A welding robot's base has a box on its rear that holds the encoder batteries. The box needs a lid that a fitter can take off to change the cells.

1. The box's top is a milled face of 83 × 182 mm with corners of about 7 mm radius.
2. The opening, 63 × 144 mm, is centred on that face.
3. Four M4 threads, 11 mm deep, lie at the corners of a 65 × 164 mm rectangle with the same centre.
4. The lid keeps out weld spatter and grinding dust, and doesn't overhang the box.
5. A fitter may put a foot on it: 700 N.
6. 1,000 a year.

The lid only has to be flat, closed and strong enough to step on, so I cut it from 3 mm S235 sheet by laser and powder-coat it. No bends or tooling are needed.

Its outline is 80 × 179 mm with 5.5 mm corners. That stops about 1.5 mm inside the box's edge all round, because the cast edge can lie about 1 mm off the threads: a lid only 0.5 mm inside the edge could then overhang by 0.5 mm. The lid bears on 8.5 mm along the sides of the opening and 17.5 mm at its ends.

With a foot in the middle, the plate sags 0.18 × 700 × 63² / (210,000 × 3³) = 0.09 mm, so it stays down on its face. Four 4.5 mm holes take M4 × 12 screws, which leaves 9 mm in the threads. The holes lie beyond the ends of the opening, 7.5 mm from both edges.

The part in CadQuery (millimetres):

```python
"""Battery lid, in the frame of the robot's base: z = 0 is the floor, and the box's top lies at z = 158, centred on x = -254.5, y = 0."""

import cadquery as cq

PLATE = 3
CLEARANCE = {3: 3.4, 4: 4.5, 5: 5.5, 6: 6.6, 8: 9, 10: 11, 12: 13.5, 16: 18}
BATTERY_BOX = (-297, -212, -92, 92, 8)  # x from and to, y from and to, corner radius
BATTERY_TOP = 158
LID_SCREWS = [(x, y) for x in (-287, -222) for y in (-82, 82)]
INSET = 2.5  # the box's draft takes up 1 mm of this; the rest is for a cast edge that lies off the threads

x0, x1, y0, y1, r = BATTERY_BOX

lid = (
    cq.Workplane("XY", origin=((x0 + x1) / 2, (y0 + y1) / 2, BATTERY_TOP))
    .rect(x1 - x0 - 2 * INSET, y1 - y0 - 2 * INSET)
    .extrude(PLATE)
    .edges("|Z")
    .fillet(r - INSET)
    # Clearance holes
    .faces(">Z")
    .workplane(origin=(0, 0, 0))
    .pushPoints(LID_SCREWS)
    .hole(CLEARANCE[4])
)

result = lid
```
